This cover closes a wheel's drum, turns with it and carries one of its two bearings. Heights are from the drum's end face, plus outward.

- Drum: 130 mm across, mouth 109 mm and 6 mm deep, six M4 threads on a 117 mm circle.
- Bearing: 42 mm outside, −17.5 to −5.5, located both ways; 950 N radially. Its outer ring turns under the load.
- Lip seal: 35 mm outside, 7 mm wide, round a fixed 20 mm axle, outward of the bearing.
- Fixed winding: up to −5.5, between 65 and 100.6 mm diameter.
- A fixed sleeve of 54 mm bore reaches up to −9.5 round the bearing; a fixed flange, 52 mm across, lies below −24.
- A fixed washer begins at +6.5.
- A fixed circlip on the axle, 27 mm across, lies from −5.5 to −4.3; it is fitted through the cover, before the seal.
- Sealed to IP65, wet-cleaned.
- 10,000 a year.

At 10,000 a year a die pays, and A380 gives boss, ribs and pockets in one shot. Bearing seat and spigot are then turned in one chucking, so the bearing runs true to the drum.

The spigot is 108.92 mm in the 109 mm mouth. Its groove squeezes a 1.5 mm O-ring to 1.15 mm, and since that lies inside the screw circle, the screw holes need no seals.

The bearing sits in a boss 50 mm across, which clears the fixed sleeve. A shoulder and a circlip groove hold it, and the seat is 0.025 mm under size so that the ring can't creep. Warm aluminium grows 0.02 mm more than the ring, and the loosest P7 seat grips by only 0.006 mm when cold, so the ring is also set with retaining compound.

Round the seal the metal would be a solid ring 11 mm thick. Six pockets, 7 mm deep, thin it to walls of 2 to 3.5 mm, which cast soundly. Inside, twelve ribs stiffen the 3.5 mm plate and stir the air, ending 2 mm from the winding. The countersunk screws stay below the face at +4.5.

The part in FreeCAD (millimetres):

```python
"""Cover. z runs outward along the axis from the middle of the tread; the drum's end face is at JOINT_Z, 32.5."""

import math
import FreeCAD as App
import Part
from FreeCAD import Vector

TREAD_W = 58
RIM_D = 130
RIM_W = 65
JOINT_Z = RIM_W / 2
WALL = 3.5
MOUTH_D = 109
RIB_W = 2.5
STOCK = 0.4
FACE_STOCK = 0.5
INNER_DRAFT = 1.5
BOSS_DRAFT = 2.5
POCKET_DRAFT = 3.8
RIB_DRAFT = 6
CAST_R = 1.5
LEAD_IN = 0.5
COVER_Z = TREAD_W / 2 + 8
COVER_BEVEL = (1, 2)  # radial, axial
SCREWS = 6
SCREW_CIRCLE = 117
SCREW_HOLE_D = 4.5
SCREW_SINK_D = 9
POCKET_D = (39.5, 51)
POCKET_RIB_W = 2.6
POCKET_CORNER_R = 1
POCKET_DEPTH = 7
SPOT_FACE = (52, 0.3)  # round the pockets: diameter, depth
COVER_RIBS = 12  # stiffen the cover and stir the air round the winding
COVER_RIB_H = 4.5
SPIGOT_D = MOUTH_D - 0.08
SPIGOT_L = 5
COVER_BOSS_D = 50
COVER_BOSS_Z = 9.5
O_GROOVE_W = 2.1
O_GROOVE_D = MOUTH_D - 2.3
O_RING_Z = JOINT_Z - 2.3
SEAL = (20, 35, 7)  # DIN 3760: shaft, bore, width
SEAL_Z = COVER_Z - SPOT_FACE[1] - SEAL[2]
SEAL_STOP_D = 31
OUTER_BEARING = (20, 42, 12, 27, 6.35)  # 6004-2RS C3, locates the wheel
OUTER_BEARING_Z = 15
OUTER_STOP_Z = OUTER_BEARING_Z + OUTER_BEARING[2]
SEAT_PRESS = 0.025  # P7, since both outer rings turn under the load: at the middle of the fit it stays tight when the warm aluminium grows 0.02 more than a ring, and takes 0.008 of the C3 play
OUTER_SEAT_D = OUTER_BEARING[1] - SEAT_PRESS
OUTER_STOP_D = 38
BORE_CLIP = (44.5, 1.85, 1.75)  # DIN 472 42: groove, its width, ring
AXIS = (Vector(0, 0, 0), Vector(0, 0, 1))


def lean(height, angle):
    """How far a wall at that angle moves over that height."""
    return height * math.tan(math.radians(angle))


def outline(*corners):
    """A closed face in the xz plane through the corners; a third number rounds its corner."""
    points = [Vector(corner[0], 0, corner[1]) for corner in corners]
    turns = []
    for i, corner in enumerate(corners):
        point = points[i]
        if len(corner) == 3:
            radius = corner[2]
            back = (points[i - 1] - point).normalize()
            ahead = (points[(i + 1) % len(points)] - point).normalize()
            half = back.getAngle(ahead) / 2
            reach = radius / math.tan(half)
            middle = point + (back + ahead).normalize() * (radius / math.sin(half) - radius)
            turns.append((point + back * reach, middle, point + ahead * reach))
        else:
            turns.append((point,))
    edges = []
    for before, here in zip(turns[-1:] + turns[:-1], turns):
        edges.append(Part.LineSegment(before[-1], here[0]).toShape())
        if len(here) == 3:
            edges.append(Part.Arc(*here).toShape())
    return Part.Face(Part.Wire(edges))


def around(shape, count):
    """Copies of a shape spaced evenly round z."""
    return [shape.rotated(*AXIS, i * 360 / count) for i in range(count)]


def sector(z, inner_d, outer_d, count, rib_w, corner_r):
    """The opening between two straight ribs in a ring; one rib lies along x."""
    def across(point):
        """The same point at the other rib."""
        angle = 2 * math.pi / count - math.atan2(point.y, point.x)
        return Vector(point.Length * math.cos(angle), point.Length * math.sin(angle), 0)

    to_rib = Vector(0, -1, 0)
    rounds = []
    for ring_r, side in ((inner_d / 2, -1), (outer_d / 2, 1)):
        reach, y = ring_r - side * corner_r, rib_w / 2 + corner_r
        centre = Vector(math.sqrt(reach ** 2 - y ** 2), y, 0)
        to_ring = centre * (side / reach)
        rounds.append((centre + to_ring * corner_r,
                       centre + (to_ring + to_rib).normalize() * corner_r,
                       centre + to_rib * corner_r))
    (in_ring, in_mid, in_rib), (out_ring, out_mid, out_rib) = rounds
    middle = Vector(math.cos(math.pi / count), math.sin(math.pi / count), 0)
    wire = Part.Wire([
        Part.LineSegment(in_rib, out_rib).toShape(),
        Part.Arc(out_rib, out_mid, out_ring).toShape(),
        Part.Arc(out_ring, middle * (outer_d / 2), across(out_ring)).toShape(),
        Part.Arc(across(out_ring), across(out_mid), across(out_rib)).toShape(),
        Part.LineSegment(across(out_rib), across(in_rib)).toShape(),
        Part.Arc(across(in_rib), across(in_mid), across(in_ring)).toShape(),
        Part.Arc(across(in_ring), middle * (inner_d / 2), in_ring).toShape(),
        Part.Arc(in_ring, in_mid, in_rib).toShape()])
    return wire.translated(Vector(0, 0, z))


def cover_casting():
    """The cover as it leaves the die."""
    top, back, joint = COVER_Z + FACE_STOCK, COVER_Z - WALL, JOINT_Z - STOCK
    rim, spigot, spigot_z = RIM_D / 2 + STOCK, SPIGOT_D / 2 + STOCK, JOINT_Z - SPIGOT_L - STOCK
    boss, floor, seat, stop_z = COVER_BOSS_D / 2, COVER_Z - POCKET_DEPTH, OUTER_SEAT_D / 2 - STOCK + 0.1, OUTER_STOP_Z - STOCK
    bulge, seal = POCKET_D[1] / 2 + 3, SEAL[1] / 2 - STOCK + 0.1
    body = outline(
        (seal, top), (rim - COVER_BEVEL[0], top), (rim, COVER_Z - COVER_BEVEL[1]), (rim + lean(3, POCKET_DRAFT), joint), (spigot + lean(SPIGOT_L, BOSS_DRAFT), joint), (spigot, spigot_z),
        (spigot - WALL, spigot_z, 0.8), (spigot - WALL - lean(back - spigot_z, RIB_DRAFT), back, CAST_R), (bulge + lean(WALL, RIB_DRAFT), back, CAST_R), (bulge, floor, CAST_R),
        (boss + lean(floor - COVER_BOSS_Z, INNER_DRAFT), floor - 4, CAST_R), (boss, COVER_BOSS_Z, 1), (seat, COVER_BOSS_Z),
        (seat - lean(stop_z - COVER_BOSS_Z, BOSS_DRAFT - 0.2), stop_z), (OUTER_STOP_D / 2, stop_z), (OUTER_STOP_D / 2 - 1, OUTER_STOP_Z + 1), (SEAL_STOP_D / 2 + 0.3, OUTER_STOP_Z + 1),
        (SEAL_STOP_D / 2, SEAL_Z + STOCK), (seal - lean(SEAL[2], POCKET_DRAFT), SEAL_Z + STOCK)).revolve(*AXIS, 360)
    body = body.rotated(*AXIS, 180 / COVER_RIBS)  # the seam lies under a rib

    sections = []
    for z, inset in ((back + 1, 0), (back - COVER_RIB_H, lean(COVER_RIB_H + 1, RIB_DRAFT))):
        x1, x2, y = bulge - 1.5 + inset, spigot - 1.5 - inset, (RIB_W + 1) / 2 - inset
        sections.append(Part.makePolygon([Vector(x1, -y, z), Vector(x2, -y, z), Vector(x2, y, z), Vector(x1, y, z), Vector(x1, -y, z)]))
    rib = Part.makeLoft(sections, True, True).rotated(*AXIS, 180 / COVER_RIBS)
    body = body.multiFuse(around(rib, COVER_RIBS)).removeSplitter()

    inset = lean(top - floor, POCKET_DRAFT)
    pocket = Part.makeLoft([
        sector(top, POCKET_D[0], POCKET_D[1], SCREWS, POCKET_RIB_W, POCKET_CORNER_R),
        sector(floor, POCKET_D[0] + 2 * inset, POCKET_D[1] - 2 * inset, SCREWS, POCKET_RIB_W + 2 * inset, POCKET_CORNER_R - inset)], True, True)
    pocket = pocket.makeFillet(0.4, [e for e in pocket.Edges if abs(e.CenterOfMass.z - floor) < 0.01])
    return body.cut(around(pocket, SCREWS))


rim, spigot, seat, seal, spigot_z = RIM_D / 2, SPIGOT_D / 2, OUTER_SEAT_D / 2, SEAL[1] / 2, JOINT_Z - SPIGOT_L
spot, spot_z = SPOT_FACE[0] / 2, COVER_Z - SPOT_FACE[1]
cover = cover_casting()
cover = cover.cut(outline(
    (seal + 0.3, spot_z), (spot, spot_z, 0.2), (spot, COVER_Z), (rim - COVER_BEVEL[0], COVER_Z), (rim, COVER_Z - COVER_BEVEL[1]), (rim, JOINT_Z), (spigot, JOINT_Z, 0.4),
    (spigot, spigot_z + LEAD_IN), (spigot - LEAD_IN, spigot_z), (spigot - 2 * WALL, spigot_z), (spigot - 2 * WALL, spigot_z - 1), (rim + 1, spigot_z - 1), (rim + 1, COVER_Z + 1),
    (0, COVER_Z + 1), (0, SEAL_Z), (seal, SEAL_Z, 0.4), (seal, spot_z - 0.8)).revolve(*AXIS, 360))  # seal bore, spot face, face, rim and spigot
cover = cover.cut(outline(
    (0, COVER_BOSS_Z), (seat + LEAD_IN, COVER_BOSS_Z), (seat, COVER_BOSS_Z + LEAD_IN), (seat, OUTER_STOP_Z, 0.4), (0, OUTER_STOP_Z)).revolve(*AXIS, 360))  # seat of the 6004
cover = cover.cut(Part.makeCylinder(BORE_CLIP[0] / 2, BORE_CLIP[1], Vector(0, 0, OUTER_BEARING_Z - BORE_CLIP[1])))
cover = cover.cut(outline(
    (O_GROOVE_D / 2, O_RING_Z - O_GROOVE_W / 2), (O_GROOVE_D / 2 + WALL, O_RING_Z - O_GROOVE_W / 2),
    (O_GROOVE_D / 2 + WALL, O_RING_Z + O_GROOVE_W / 2), (O_GROOVE_D / 2, O_RING_Z + O_GROOVE_W / 2)).revolve(*AXIS, 360))
screw_hole = outline(
    (0, JOINT_Z), (SCREW_HOLE_D / 2, JOINT_Z), (SCREW_HOLE_D / 2, COVER_Z - (SCREW_SINK_D - SCREW_HOLE_D) / 2),
    (SCREW_SINK_D / 2, COVER_Z), (0, COVER_Z)).revolve(*AXIS, 360)
cover = cover.cut(around(screw_hole.translated(Vector(SCREW_CIRCLE / 2, 0, 0)), SCREWS))

result = cover
Part.show(result)
```
